This lower deck closes a camera quadcopter's frame (150 a year, dry use). In mm from the frame's centre, y aft, M3 screws join it to columns at (±18.8, -107), (±14.8, -67.3), (±36, ±27.3), (±73.8, ±21.6), (±14.8, 69.3) and (±20.6, 106.8). A soft camera liner, 48.8 x 127.3 crossed with 63.2 x 83.8, passes through at (0, 1) and rests on a belt that stands 1.4 proud of it; pod floors fill bays outboard of x = ±42.3, at most 46.5 wide and narrowing to 35.2. Propeller guards stand on top with M2 screws and 3.6 square, 0.8 deep spigots at (±82, ±23.3), square to the axes, and at (±26.2, -110.7) and (±27, 111.9), pointing at the motors (±72.5, ±79.4), whose 50.8 radius propellers blow down past the deck. A landing leg, 36.8 wide and 32 behind y = 104.5, swings through behind y = 74 and presses up with 30 N just ahead of it. At the nose, two pegs of the camera fork lie level with the deck, from x = ±10.4 to ±14.4 and ahead of y = -110.5, and need a notch.

The deck has to locate many things but carries little, so I rout it from 2 mm 7075-T6 sheet and anodise it.

The leg presses on the web between camera opening and leg notch, 8.6 mm wide. With 30 N midway between columns 29.6 apart, it sees 30 x 29.6 / 4 / 5.8 = 38 MPa, far below yield.

The camera opening is 0.5 mm larger all round than the liner's outline, which leaves its belt 0.9 mm to rest on. The leg notch is 37.6 wide, but narrows to 33.2 at the tail: at full width it would come within 0.2 mm of the tail column holes.

Guard pockets are 3.8 square and 1 deep, so each foot seats on the plate and not on its spigot, with 1 mm of metal left for the screw head. Their 0.9 corners suit a small cutter. The outer edges curve round the propellers to leave their stream open, and fingers reach out to x = 85.5 to carry the side feet.

The model, in CadQuery:

```python
"""Bottom plate."""

import math
import cadquery as cq

PLATE = 2
INSIDE_R = 0.9  # smallest inside corner of the routed plates
M3_HOLE = 3.2
M2_HOLE = 2.2
NOSE_COLUMN = (18.8, -107)
FRONT_COLUMN = (14.8, -67.3)
WAIST_COLUMN = (36, 27.3)
POD_COLUMN = (73.8, 21.6)
BACK_COLUMN = (14.8, 69.3)
TAIL_COLUMN = (20.6, 106.8)
MOTOR_X, MOTOR_Y = 72.5, 79.4
POD_END, FINGER_OUT, FINGER_IN = 77.8, 25.5, 17.9
POD_WINDOW = [(70.6, FINGER_IN, 2), (69.4, 20.6, 1), (42, 25.7, 10.5)]
NOSE_NOTCH = [(15, -108, 3), (15, -114, 1.5), (27.5, -114, 2), (29.8, -111, 2)]
PROP_EDGE = [(22.2, 94, 40), (22.6, 70, 45), (33.8, 42.5, 40), (51, 27.6, 35)]
FINGER_END, FINGER_NECK = 85.5, 20.2
TAIL_FOOT = [(30.4, 110.6, 2), (29, 116.6, 1.2), (25.5, 115, 1)]
LEG_WAY, LEG_WAY_WIDE, LEG_WAY_FRONT = 16.6, 18.8, 73.8  # half widths and front edge of the notch for the leg
LINER_Y = 1
BOTTOM_OPENING = ((49.8, 128.3), (64.2, 84.8), 10.9)
SPIGOT, SPIGOT_H, SPIGOT_PLAY = 3.6, 0.8, 0.2  # a square under each foot, in a pocket of the bottom plate
POD_FOOT = (82, 23.3)
END_FOOT_R = 55.9
FRONT_FOOT_ANGLE = 146
REAR_FOOT_ANGLE = 144.5
LEG_BAR = (105, 117)


def pair(point):
    return [point, (-point[0], *point[1:])]


def four(point):
    return pair(point) + pair((point[0], -point[1]))


def both_sides(half):
    return half + [(-x, y, r) for x, y, r in reversed(half)]


def polar(radius, angle):
    return radius * math.cos(math.radians(angle)), radius * math.sin(math.radians(angle))


def outline(corners):
    """A closed wire through (x, y, corner radius)."""
    arcs = []
    for before, (x, y, r), after in zip(corners[-1:] + corners[:-1], corners, corners[1:] + corners[:1]):
        corner = cq.Vector(x, y)
        back = (cq.Vector(*before[:2]) - corner).normalized()
        ahead = (cq.Vector(*after[:2]) - corner).normalized()
        half_angle = back.getAngle(ahead) / 2
        reach = r / math.tan(half_angle)
        middle = (back + ahead).normalized() * (r / math.sin(half_angle) - r)
        arcs.append([(p.x, p.y) for p in (corner + back * reach, corner + middle, corner + ahead * reach)])
    start, middle, end = arcs[0]
    wire = cq.Workplane("XY").moveTo(*start).threePointArc(middle, end)
    for start, middle, end in arcs[1:]:
        wire = wire.lineTo(*start).threePointArc(middle, end)
    return wire.close()


COLUMNS = pair(NOSE_COLUMN) + pair(FRONT_COLUMN) + four(WAIST_COLUMN) + four(POD_COLUMN) + pair(BACK_COLUMN) + pair(TAIL_COLUMN)
FRONT_FOOT, REAR_FOOT = polar(END_FOOT_R, FRONT_FOOT_ANGLE), polar(END_FOOT_R, REAR_FOOT_ANGLE)
GUARD_SCREWS = four(POD_FOOT) + pair((MOTOR_X + FRONT_FOOT[0], -MOTOR_Y - FRONT_FOOT[1])) + pair((MOTOR_X + REAR_FOOT[0], MOTOR_Y + REAR_FOOT[1]))
GUARD_FOOT_TURNS = [0, 0, 0, 0, -FRONT_FOOT_ANGLE, FRONT_FOOT_ANGLE, REAR_FOOT_ANGLE, -REAR_FOOT_ANGLE]


def rounded_block(width, length, height, radius):
    return cq.Workplane("XY").rect(width, length).extrude(height).edges("|Z").fillet(radius)


def camera_opening(stick, square, radius):
    opening = rounded_block(*stick, PLATE, radius).union(rounded_block(*square, PLATE, radius))
    return (
        opening.edges("|Z")
        .filter(lambda e: abs(abs(e.Center().x) - stick[0] / 2) < 0.01 and abs(e.Center().y) < square[1] / 2)
        .fillet(1.5)
        .translate((0, LINER_Y, 0))
    )


def bottom_plate_profile():
    finger = [*PROP_EDGE, (FINGER_END, FINGER_OUT + 0.4, 2.2), (FINGER_END, FINGER_NECK, 2.2), (POD_END + 1, FINGER_NECK, 1), (POD_END - 0.6, FINGER_IN, 2), *POD_WINDOW]
    notch = [(LEG_WAY, TAIL_FOOT[-1][1], 2), (LEG_WAY, LEG_BAR[0] + 0.5, 2), (LEG_WAY_WIDE, LEG_BAR[0] - 2.5, 2), (LEG_WAY_WIDE, LEG_WAY_FRONT, INSIDE_R)]
    half = [*NOSE_NOTCH, *[(x, -y, r) for x, y, r in finger], *reversed(finger), *TAIL_FOOT, *notch]
    return outline(both_sides(half))


plate = bottom_plate_profile().extrude(PLATE).cut(camera_opening(*BOTTOM_OPENING))

# Seats for the guards' spigots.
pocket_depth = SPIGOT_H + SPIGOT_PLAY
pocket = rounded_block(SPIGOT + SPIGOT_PLAY, SPIGOT + SPIGOT_PLAY, pocket_depth, INSIDE_R)
for (x, y), turn in zip(GUARD_SCREWS, GUARD_FOOT_TURNS):
    plate = plate.cut(pocket.rotate((0, 0, 0), (0, 0, 1), turn).translate((x, y, PLATE - pocket_depth)))

result = (
    plate.faces(">Z").workplane(origin=(0, 0, PLATE))
    .pushPoints(COLUMNS).hole(M3_HOLE)
    .pushPoints(GUARD_SCREWS).hole(M2_HOLE)
)
```
